A toy's clockwork is kept slow by a rocking piece that a star wheel knocks to and fro, and this is that piece. With its 1.2 mm pivot pin as origin, the star wheel is centred at (-7.6, 0): nine points of 6 mm tip radius and 4.5 mm root radius, 0.15 to 1.55 mm above the lower bearing face, driven by up to 1.3 mN m and to be held below 14 turns a second. The upper face is at 4.15 mm, the case wall has an 11.4 mm radius about (-4, -3.4), and a gear of 7.9 mm radius about (-4, -8.9) covers everything from 2.8 mm up, with its pinion of 3.15 mm radius below it; ribs in the case will stop the swing at 10 degrees each way. The toy also runs on upright doors, and 200,000 are made a year.

Speed depends on inertia, and there is little room for it, so the material has to be heavy. Die-cast zinc has almost five times the density of acetal; the same shape in acetal would beat about twice as fast.

A yoke 1.1 mm wide curves round the star wheel and ends in two round-nosed pallets, 60 degrees apart. The points are 40 degrees apart, so that is one and a half pitches: as one pallet lets a point go, the other is in the way of the next. The noses are 0.8 mm wide and reach 0.35 mm inside the points' tips.

The main weight, 3.6 mm across, sits 8.2 mm out, where it counts most. It is 2.3 mm high, to pass under the gear. On a door, gravity would pull it to one side, so a counterweight of 3 mm, 3.8 mm high, stands 4.8 mm out on the other side and offsets about two thirds of it when the toy runs across the door. Straight up or down, the main weight's lever is only 2.5 mm and the counterweight's 0.4 mm, so under a fifth is offset. Either way less than 0.01 mN m is left, which is little beside the drive's 1.3 mN m. The bore is 1.3 mm.

The model, in CadQuery:

```python
"""Anchor. Pivot on the origin, star wheel toward -x; the lower bearing face is at z = 10.4. The inertia of its two weights sets the speed."""

from math import cos, radians, sin
import cadquery as cq

DRAFT = 1
SIDES = (1, -1)
SHAFT_CHAMFER = 0.2
PIN_HOLE = 1.3
END_PLAY = 0.15
TRAIN_Z, TRAIN_TOP = 10.4, 14.55  # the governor runs between these faces
GEAR_FOOT, GEAR_TOP = TRAIN_Z + END_PLAY, TRAIN_TOP - END_PLAY
STAR_T = 1.4
ANCHOR_DISTANCE = 7.6
PALLET_SPAN, PALLET_AT_R, PALLET_R = 60, 6.05, 0.4  # the noses reach 0.35 inside the points' tips
ANCHOR_ARM_W, ANCHOR_HUB_D = 1.1, 2.7
BOBS = [(8.2, -72, 3.6, 2.3), (4.8, 95, 3, 3.8)]  # weight and counterweight: reach, bearing, diameter, height


def polar(r, angle, centre=(0, 0)):
    return centre[0] + r * cos(radians(angle)), centre[1] + r * sin(radians(angle))


def level(z):
    return cq.Workplane("XY", origin=(0, 0, z))


def running_bore(d, foot_z, top_z):
    """A bore along z with a lead-in at its foot, to cut away."""
    r = d / 2
    return (
        cq.Workplane("XZ")
        .polyline([(0, foot_z), (r + SHAFT_CHAMFER, foot_z), (r, foot_z + SHAFT_CHAMFER), (r, top_z), (0, top_z)])
        .close()
        .revolve(360, (0, 0, 0), (0, 1, 0))
    )


star = (-ANCHOR_DISTANCE, 0)

# Yoke round the star wheel, with a round-nosed pallet at each end
half_span = PALLET_SPAN / 2
outer_r, inner_r = ANCHOR_DISTANCE + ANCHOR_ARM_W / 2, ANCHOR_DISTANCE - ANCHOR_ARM_W / 2
end_tips = [
    polar(ANCHOR_ARM_W / 2, side * (half_span + 90), polar(ANCHOR_DISTANCE, side * half_span, star))
    for side in SIDES
]
anchor = (
    level(GEAR_FOOT)
    .moveTo(*polar(outer_r, -half_span, star))
    .threePointArc(polar(outer_r, 0, star), polar(outer_r, half_span, star))
    .threePointArc(end_tips[0], polar(inner_r, half_span, star))
    .threePointArc(polar(inner_r, 0, star), polar(inner_r, -half_span, star))
    .threePointArc(end_tips[1], polar(outer_r, -half_span, star))
    .close()
    .extrude(STAR_T)
)
for side in SIDES:
    pallet = (
        level(GEAR_FOOT)
        .moveTo(*polar((PALLET_AT_R + ANCHOR_DISTANCE) / 2, side * half_span, star))
        .slot2D(ANCHOR_DISTANCE - PALLET_AT_R + 2 * PALLET_R, 2 * PALLET_R, side * half_span)
        .extrude(STAR_T)
    )
    anchor = anchor.union(pallet)

for reach, bearing, d, height in BOBS:
    arm = (
        level(GEAR_FOOT)
        .rect(reach, ANCHOR_ARM_W, centered=(False, True))
        .extrude(STAR_T)
        .rotate((0, 0, 0), (0, 0, 1), bearing)
    )
    bob = level(GEAR_FOOT).moveTo(*polar(reach, bearing)).circle(d / 2).extrude(height, taper=DRAFT)
    anchor = anchor.union(arm).union(bob)

hub = level(GEAR_FOOT).circle(ANCHOR_HUB_D / 2).extrude(GEAR_TOP - GEAR_FOOT, taper=DRAFT)
anchor = anchor.union(hub).cut(running_bore(PIN_HOLE, GEAR_FOOT, GEAR_TOP))

result = anchor
```
